An engine's throttle is worked by a standard servo, which needs a mount on the crankcase. The datum is the servo's shaft; x and z lie in the mounting plane, with z up.

The servo's case is 40 x 20 mm, from x = -10 to 30 and centred on z = 0, and passes through the mount. Its ears lie on the front and take M3 screws at x = -14 and 34, z = ±5. The crankcase has a flat lug from x = -52 to -36, whose top is at z = 5.5. It has two M4 threads at x = -43.9, z = -14.5 and -1.5.

The servo gives 0.9 N m at most, on an 18 mm lever that swings 37° either side of +x and pushes a link along z. Expect engine vibration, oil and heat. 120 a year.

Lug and servo ears face the same way, so one flat plate joins them. I cut it by laser from 3 mm 5052-H32 and tap it for the ears. M3 gets six turns in that thickness, so no nuts are needed behind the servo.

The lever pushes hardest at the ends of its swing, with 0.9 N m / (18 mm x cos 37°) = 63 N. It acts there 58 mm from the lug's screws, so they resist 3.7 N m; 13 mm apart, each takes about 280 N, which M4 holds easily.

The plate is 91 x 36 mm. Its window is 41 x 21 mm, half a millimetre clear of the case all round. It reaches further below the window than above, 10.5 mm against 4.5, because the lug's screws sit low. Beyond the window's far end 9.5 mm remain for the outer pair of threads. The corners are rounded by 4 mm.

CAD program (build123d, mm):

```python
"""Servo plate, drawn flat: y here is the brief's z, and the servo's shaft is at x = 85.9, y = 71.5. The ears lie on the face z = 0."""

import math
from collections import namedtuple
from build123d import *

INTAKE_AT = (-5, 103)
INTAKE_RISE = 30
CARB_S = 65
THROTTLE_S = 40
LINK_L = 84
SERVO_LUG_SCREWS = [(42, 57), (42, 70)]
PITCH = {2.5: 0.45, 3: 0.5, 4: 0.7, 5: 0.8, 6: 1, 8: 1.25, 10: 1.5}
CLEAR = {2.5: 2.9, 3: 3.4, 4: 4.5, 5: 5.5, 6: 6.6, 8: 9}
CUT = Mode.SUBTRACT
UP, DOWN = (0, 0, 1), (0, 0, -1)
Hole = namedtuple("Hole", "at along d depth kind", defaults=["through"])  # kind: through, blind, reamed, tapped, blind tapped


def facing(at, up=UP):
    """A place whose z axis points along up."""
    return Plane(at, z_dir=up).location


def outline(corners):
    """A flat face through (u, v) or (u, v, radius) corners."""
    with BuildSketch(mode=Mode.PRIVATE) as shape:
        Polygon(*[c[:2] for c in corners], align=None)
        for u, v, r in (c for c in corners if len(c) > 2 and c[2]):
            fillet(shape.vertices().sort_by_distance((u, v, 0))[0], r)
    return shape.sketch


def revolved(profile):
    """The solid that (radius, z) corners sweep about the z axis."""
    return Solid.revolve((Plane.XZ * outline(profile)).face(), 360, Axis.Z)


def turned(profile, at=Location(), mode=Mode.ADD):
    add(at * revolved(profile), mode=mode)


def pilot_depth(hole):
    return hole.depth + 3 * PITCH[hole.d]


def drilled(holes):
    for hole in holes:
        r, profile = hole.d / 2, [(0, -0.5), (hole.d / 2, -0.5), (hole.d / 2, hole.depth)]
        if hole.kind == "blind tapped":
            r -= PITCH[hole.d] / 2
            profile += [(r, hole.depth), (r, pilot_depth(hole))]
        point = r / math.tan(math.radians(59)) if hole.kind.startswith("blind") else 0
        turned([*profile, (0, profile[-1][1] + point)], facing(hole.at, hole.along), CUT)


def punched(face, *groups):
    """A flat face less round holes, given as (diameter, places)."""
    with BuildSketch(mode=Mode.PRIVATE) as shape:
        add(face)
        for d, places in groups:
            with Locations(*places):
                Circle(d / 2, mode=CUT)
    return shape.sketch


def rounded_rectangle(xs, ys, r):
    return outline([(xs[0], ys[0], r), (xs[1], ys[0], r), (xs[1], ys[1], r), (xs[0], ys[1], r)])


def shifted(origin, places):
    return [(origin[0] + x, origin[1] + y) for x, y in places]


INTAKE = Pos(INTAKE_AT[0], 0, INTAKE_AT[1]) * Rot(0, 90 - INTAKE_RISE, 0)  # z runs up the intake
THROTTLE_X, _, THROTTLE_Z = (INTAKE * Pos(0, 0, CARB_S + THROTTLE_S)).position
SERVO_AT = (THROTTLE_X, THROTTLE_Z - LINK_L)
SERVO_SCREWS = shifted(SERVO_AT, [(x, z) for x in (-14, 34) for z in (-5, 5)])  # standard servo, 48 x 10
SERVO_PLATE_T = 3
SERVO_PLATE_HOLES = [Hole((*p, SERVO_PLATE_T), DOWN, 3, SERVO_PLATE_T, "tapped") for p in SERVO_SCREWS]


def servo_plate_face():
    x, z = SERVO_AT
    with BuildSketch() as face:
        add(punched(rounded_rectangle((35, x + 40), (z - 21, z + 15), 4), (CLEAR[4], SERVO_LUG_SCREWS)))
        with Locations((x + 10, z)):
            Rectangle(41, 21, mode=CUT)  # standard servo case, 40 x 20
    return face.sketch


face = servo_plate_face()
thickness = SERVO_PLATE_T
holes = SERVO_PLATE_HOLES

with BuildPart() as part:
    extrude(face, thickness, dir=UP)
    drilled(holes)

result = part.part
```
